- Blade for a two-bladed lift rotor of a spraying drone, 1,396 mm across, turning anticlockwise from above.
- Datum: the blade's bolt, 52 mm from the rotor's axis.
- The bolt has a 12 mm sleeve between two flat plates 14 mm apart. A 1.2 mm rubber washer, 36 mm across, lies on each plate.
- The blade swings 105° each way. A block between the plates starts 31 mm inboard of the bolt.
- The rotor tips 12° each way about its centre. Under the tip, the top of the arm's tube is 136 mm below that centre. The arm's clamp lever, 442 to 476 mm from the rotor's axis, reaches up to 105 mm below it. The blade must clear both.
- Thrust: 268 N a blade at 2,350 rpm; hover at 1,600 rpm.
- Rain, chemicals, sun.
- The shop can't process carbon fibre.
- 16,000 a year.

Without carbon fibre, stiffness must come from thickness. The blade is glass-filled nylon, up to 12.5 mm thick where the chord is about 100 mm. The chord falls to 35 mm at the tip and the pitch from 17° to 8°. It is filled from the root, so that the fibres lie along the span.

Solid nylon that thick would sink and weigh too much. The blade is therefore cored from below, leaving a 2.6 mm upper wall and a 4 mm ledge for a closing skin that is welded on.

The root is a disc of 24 mm radius, 7 mm clear of the block. At 12 mm thick it squeezes the washers by 0.4 mm in all, which steadies the swing.

The blade rises outward by 3.5°. Its outward pull then offsets part of the lift's bending at the neck. At full tip a rigid blade clears the arm's tube by 22 mm and the clamp lever by 19 mm. Flutter in wet nylon must be tested above 2,350 rpm.

The part in CadQuery (millimetres):

```python
"""Blade CCW."""

import math
import cadquery as cq

X = cq.Vector(1, 0, 0)
Z = cq.Vector(0, 0, 1)


def polar(r, angle, about=(0, 0)):
    return about[0] + r * math.cos(math.radians(angle)), about[1] + r * math.sin(math.radians(angle))


def slope(angle):
    return math.tan(math.radians(angle))


PROPELLER_D, BLADE_BOLT_X = 1396, 52
BLADE_SLEEVE_D, BLADE_ROOT_R, BLADE_ROOT_T = 12, 24, 12
PRECONE = 3.5  # unloads the neck, and keeps a tipped blade 19 mm off the arm's clamp lever
BLADE_ROWS = [(8, 21, -21, 0, 8), (27, 22, -24, 2.5, 8.8), (48, 23, -30, 6, 10), (88, 27, -53, 14, 12.2), (132, 31, -69, 17, 12.5), (185, 32, -70, 16.5, 12),
              (255, 30, -65, 15, 11), (340, 27, -57, 13, 9.4), (435, 22, -49, 11, 7.5), (480, 19, -45.5, 10.2, 6.4), (525, 15, -42, 9.5, 5.6), (595, 8, -38, 8.5, 4),
              (PROPELLER_D / 2 - BLADE_BOLT_X, -1, -36, 8, 2.4)]
BLADE_SKIN, BLADE_NOSE, BLADE_LEDGE, CORED_ROWS = 2.6, 3.5, 4, BLADE_ROWS[1:10]  # the thick part is cored from below and shut by a welded skin


def turned(points):
    """A profile of (radius, height) revolved about the Z axis."""
    return cq.Workplane("XZ").polyline(points).close().revolve(360, (0, 0, 0), (0, 1, 0))


def camber(row, f):
    """The point of a blade section's middle line at the share f of its chord. The camber rises with the pitch to 5%."""
    x, nose, tail, pitch, _ = row
    y = nose + (tail - nose) * f
    return cq.Vector(x, y, max(x - BLADE_ROOT_R, 0) * slope(PRECONE) + y * slope(pitch) + (nose - tail) * min(pitch, 10) / 50 * f * (1 - f))


def on_blade(row, f, side, depth=0):
    """A point so deep under the upper (1) or lower (-1) face: the NACA four-digit thickness, with a trailing edge of 1 mm."""
    half = 5 * (row[4] - 0.3) * (0.2969 * f ** 0.5 - 0.126 * f - 0.3516 * f ** 2 + 0.2843 * f ** 3 - 0.1036 * f ** 4) + 0.5 * f
    return camber(row, f) + Z * (side * (half - depth))


def aerofoil(row):
    shares = [(1 - k / 6) ** 2 for k in range(7)]
    points = [on_blade(row, f, 1) for f in shares] + [on_blade(row, f, -1) for f in shares[-2::-1]]
    return cq.Wire.assembleEdges([cq.Edge.makeSpline(points, parameters=list(range(len(points)))), cq.Edge.makeLine(points[-1], points[0])])


def blade_recess(rows, side, margin, draft=0):
    """What lies below the inside of the upper or the lower skin, from the solid nose back to where the blade is 6 thick."""
    sections = []
    for row in rows:
        chord = row[1] - row[2]
        first, last = (BLADE_NOSE + margin) / chord, 1.12 - 4.2 / row[4] - margin / chord
        roof = [on_blade(row, first + (last - first) * (k / 5) ** 1.4, side, BLADE_SKIN) for k in range(6)]
        feet = [p + cq.Vector(0, s * slope(draft), -1) * 16 for p, s in ((roof[-1], -1), (roof[0], 1))]
        lean = slope(draft) * ((row is rows[0]) - (row is rows[-1]))
        roof, feet = ([p + X * (lean * (p.z - camber(row, 0.3).z)) for p in points] for points in (roof, feet))
        sides = cq.Wire.makePolygon([roof[-1], *feet, roof[0]])
        sections.append(cq.Wire.assembleEdges([cq.Edge.makeSpline(roof, parameters=list(range(6))), *sides.Edges()]))
    return cq.Solid.makeLoft(sections, True)


def blade_outside():
    return cq.Solid.makeLoft([aerofoil(row) for row in BLADE_ROWS])


def make_blade_ccw():
    half = BLADE_ROOT_T / 2
    root = turned([(0, -half), (BLADE_ROOT_R - 0.1, -half), (BLADE_ROOT_R, 0), (BLADE_ROOT_R - 0.1, half), (0, half)])
    groove = turned([(9.8, half), (10.1, 2.7), (20.7, 2.7), (21, half)])
    passage = (
        cq.Workplane("XY", origin=(0, 0, -half - 1))
        .polyline([*(polar(20.4, a) for a in (60, 33, 6, -21)), (CORED_ROWS[0][0] + 1, -7), (CORED_ROWS[0][0] + 1, 17.6)])
        .close()
        .extrude(half, taper=2)
    )
    return (
        cq.Workplane(obj=blade_outside())
        .cut(cq.Workplane(obj=blade_recess(CORED_ROWS, -1, 0)))
        .cut(cq.Workplane(obj=blade_recess(CORED_ROWS[1:-1], 1, BLADE_LEDGE, 4)))
        .union(root.rotate((0, 0, 0), (0, 0, 1), 180))
        # the root is cored from both faces
        .cut(groove.mirror("XY"))
        .cut(groove)
        .cut(passage)
        .cut(cq.Workplane("XY").cylinder(BLADE_ROOT_T, (BLADE_SLEEVE_D + 0.2) / 2))
    )


result = make_blade_ccw()
```
